The tool of a lift assist hangs on a rope and must turn freely below it. This part joins the rope's eye to the tool's bearings. Heights are from the lower bearing's underside.

- Two tapered roller bearings, 20 x 42 x 15 mm, stand with their undersides at 0 and 62 mm. A self-locking M20 x 1 locknut, 6 mm high, sets them from below.
- A slip ring with a 25 mm bore surrounds the part up to 180 mm.
- The rope's eye is 11.4 mm thick and 16 mm in radius, with a stiff sleeve that ends at 301 mm. It hangs on a 16 mm shoulder screw at 216 mm, whose 35 mm shoulder also passes through a 3 mm bracket.
- The pull is 1.8 kN in work and 3.15 kN at most. The rope may lean by 10 degrees.
- A failure would drop the load. 80 a year.

The straight pull is harmless: 3.15 kN on the thinnest section, 18.4 mm, is 12 MPa. A leaning rope matters more. It pushes sideways with 0.55 kN. If it leans across the screw, the eye swings with it, and the push acts at the screw, 139 mm above the step over the upper bearing. If it leans along the screw, the slot keeps the eye upright, and the push acts at the sleeve's end, 224 mm above the step. That is the worse case, and bends the 20 mm shaft there with about 156 MPa. As this part alone holds the load, I take 42CrMo4, which leaves a wide margin.

It is turned from bar. The seat for both bearings is one 20 mm length, ending at a shoulder where the shaft grows to 24.95 mm for the slip ring. The shoulder holds the upper inner ring, and the locknut pushes the lower one toward it. A relief groove ends the thread.

The head is 40 mm in diameter, with two flats milled 32 mm apart, so screw and bracket sit square and fill the 35 mm shoulder. A 12 mm slot takes the eye. It goes 22 mm below the screw's axis, 6 mm more than the eye needs to swing. The cross hole is reamed to 16 mm.

CAD program (FreeCAD, mm):

```python
"""Clevis spindle. It stands head up, with the lower bearing's underside at z = 240."""

import FreeCAD as App
import Part
from FreeCAD import Vector

SWIVEL_BEARING = (20, 42, 15)
SWIVEL_BEARING_ZS = (240, 302)
SHANK_D = 25
CLEVIS_LOW = 420
CLEVIS_TOP = 476
CLEVIS_D = 40
CLEVIS_FLATS = 32
CLEVIS_SLOT = 12
CLEVIS_ROOT = 434
ROPE_PIN_Z = 456
ROPE_PIN_D = 16
BACK = Vector(0, 1, 0)

SWIVEL_LOWER, SWIVEL_UPPER = SWIVEL_BEARING_ZS
EDGE = 0.5
FOOT = SWIVEL_LOWER - 9
SHOULDER = SWIVEL_UPPER + SWIVEL_BEARING[2]
SEAT_D = SWIVEL_BEARING[0] + 0.01
BODY_D = SHANK_D - 0.05

# The (diameter, z) corners from the foot up. Open edges are chamfered.
CLEVIS_OUTER = [
    (20 - 2 * EDGE, FOOT),
    (20, FOOT + EDGE),
    (20, FOOT + 8),
    (18.4, FOOT + 8),  # relief groove
    (18.4, FOOT + 10),
    (SEAT_D, FOOT + 10),
    (SEAT_D, SHOULDER),
    (BODY_D - 2 * EDGE, SHOULDER),
    (BODY_D, SHOULDER + EDGE),
    (BODY_D, CLEVIS_LOW),
    (CLEVIS_D - 2 * EDGE, CLEVIS_LOW),
    (CLEVIS_D, CLEVIS_LOW + EDGE),
    (CLEVIS_D, CLEVIS_TOP - EDGE),
    (CLEVIS_D - 2 * EDGE, CLEVIS_TOP),
]


def block(xs, ys, zs):
    """A block between two values on each axis."""
    return Part.makeBox(xs[1] - xs[0], ys[1] - ys[0], zs[1] - zs[0], Vector(xs[0], ys[0], zs[0]))


def turn(outer):
    """Revolves what lies between the z axis and a line of (diameter, z) corners."""
    points = [Vector(0, d / 2, z) for d, z in [(0, outer[0][1]), *outer, (0, outer[-1][1])]]
    half = Part.Face(Part.makePolygon([*points, points[0]]))
    return half.revolve(Vector(0, 0, 0), Vector(0, 0, 1), 360)


def make_clevis_spindle():
    xs = (-CLEVIS_D, CLEVIS_D)
    spindle = turn(CLEVIS_OUTER)
    flats = [
        block(xs, (-CLEVIS_D, -CLEVIS_FLATS / 2), (CLEVIS_LOW, CLEVIS_TOP)),
        block(xs, (CLEVIS_FLATS / 2, CLEVIS_D), (CLEVIS_LOW, CLEVIS_TOP)),
    ]
    for flat in flats:
        spindle = spindle.cut(flat)
    spindle = spindle.cut(block(xs, (-CLEVIS_SLOT / 2, CLEVIS_SLOT / 2), (CLEVIS_ROOT, CLEVIS_TOP)))
    rope_pin = Part.makeCylinder(ROPE_PIN_D / 2, CLEVIS_FLATS, Vector(0, -CLEVIS_FLATS / 2, ROPE_PIN_Z), BACK)
    return spindle.cut(rope_pin).removeSplitter()


result = make_clevis_spindle()
Part.show(result)
```
